Under the tank of a spraying drone, one part must hold two pumps of 0.65 kg each, a flow meter and a level sensor, so that they lift out with the tank. From the centre of the tank's flat floor (128 x 176 mm), z up: at the centre the outlet's 60 mm shoulder presses up against the part, and its 50 mm seat stands 0.7 mm higher, in the part's hole, under a gasket that needs a gap of 2.3 mm below the tank's floor; the pumps hang below on M3 threads at (±42, ±42) and (±42, ±74). The meter and sensor stand in a 96 mm wide channel in the tank's front, back wall at y = −152, the meter on M3 screws at x = ±29, z = 143 and 205, the sensor with a 16 mm stem at z = 89 and M3 screws at x = ±17. Landings double the weight, to 28 N in all; chemicals drip here, and 400 are needed a year.

All four units fit on an L: a floor plate for the pumps and an upright tongue for meter and sensor. A single bend makes it, so I cut it from 3 mm sheet by laser and fold it on the brake. 5052-H32 takes the 3 mm inside radius without cracking and resists the drips.

The floor plate is 104 x 176 mm, and the outlet's shoulder clamps it to the tank through a 50.4 mm hole, so it needs no screws into the plastic. The sheet's 3 mm, less the seat's 0.7 mm, leave the gasket its 2.3 mm. The pump screws enter from above and are countersunk, because the plate lies flat on the tank floor.

The tongue is 72 mm wide, which leaves 12 mm on each side of the channel. It stands 6 mm ahead of the channel's wall, and the sensor's stem reaches through a 16.4 mm hole to the tank. Its M3 threads are tapped straight into the sheet.

The model, in build123d:

```python
"""Pump carrier. Holds both pumps under the tank; its tongue stands in the tank's channel and carries the flow meter. The tank's floor, the brief's zero, is at z = 241 here"""

import math
from build123d import *

plate_t = 3
tank_floor = 241
pump_screws = [(x, y) for x in (-42, 42) for y in (42, 74)]
tongue_y = -158
tongue_top = 460
meter_z = 415
level_z = 330
meter_screws = [(x, meter_z + z) for x in (-29, 29) for z in (-31, 31)]


def sin(degrees):
    return math.sin(math.radians(degrees))


def tan(degrees):
    return math.tan(math.radians(degrees))


def outline(points, plane=Plane.XY):
    """A face through corners (x, y) or (x, y, radius)."""
    spots, ends, edges = [Vector(p[0], p[1]) for p in points], [], []
    for k, here in enumerate(spots):
        back, on = (spots[k - 1] - here).normalized(), (spots[(k + 1) % len(spots)] - here).normalized()
        r, half = points[k][2] if len(points[k]) > 2 else 0, back.get_angle(on) / 2
        ends.append((here + back * r / tan(half), here + (back + on).normalized() * (r / sin(half) - r), here + on * r / tan(half)) if r else (here, None, here))
    for k, (start, middle, end) in enumerate(ends):
        if middle:
            edges.append(Edge.make_three_point_arc(start, middle, end))
        if (ends[(k + 1) % len(ends)][0] - end).length > 1e-6:
            edges.append(Edge.make_line(end, ends[(k + 1) % len(ends)][0]))
    return plane * Face(Wire(edges))


def oblong(half_x, half_y, r=0, x=0, y=0):
    return [(x + half_x, y - half_y, r), (x + half_x, y + half_y, r), (x - half_x, y + half_y, r), (x - half_x, y - half_y, r)]


def rod(at, along, d, length, end_d=None):
    place = Plane(Vector(at), z_dir=Vector(along))
    return Solid.make_cone(d / 2, end_d / 2, length, place) if end_d else Solid.make_cylinder(d / 2, length, place)


def cut(*tools):
    add(list(tools), mode=Mode.SUBTRACT)


def drill(places, along, d, depth):
    cut(*[rod(at, along, d, depth) for at in places])


def pair(points):
    """Places on the right, and their mirror images on the left."""
    return [(side * p[0], *p[1:]) for p in points for side in (1, -1)]


Y = Vector(0, 1, 0)
Z = Vector(0, 0, 1)
carrier_z, carrier_half, carrier_end, tongue_half = tank_floor - plate_t, 52, 88, 36

side = outline([(carrier_end, tank_floor), (tongue_y, tank_floor, plate_t), (tongue_y, tongue_top), (tongue_y - plate_t, tongue_top), (tongue_y - plate_t, carrier_z, 2 * plate_t), (carrier_end, carrier_z)], Plane.YZ)
with BuildPart() as carrier:
    extrude(side, tongue_half, both=True)
    extrude(outline(oblong(carrier_half, carrier_end, 6), Plane.XY.offset(carrier_z)), plate_t)
    drill([(0, 0, carrier_z)], Z, 50.4, plate_t)
    with Locations(*[(x, way * y, tank_floor) for x, y in pump_screws for way in (1, -1)]):
        CounterSinkHole(1.7, 3.36, plate_t, 90)
    drill([(x, tongue_y, z) for x, z in meter_screws], -Y, 3, plate_t)
    drill([(0, tongue_y, level_z)], -Y, 16.4, plate_t)
    drill(pair([(17, tongue_y, level_z)]), -Y, 3, plate_t)

result = carrier.part
```
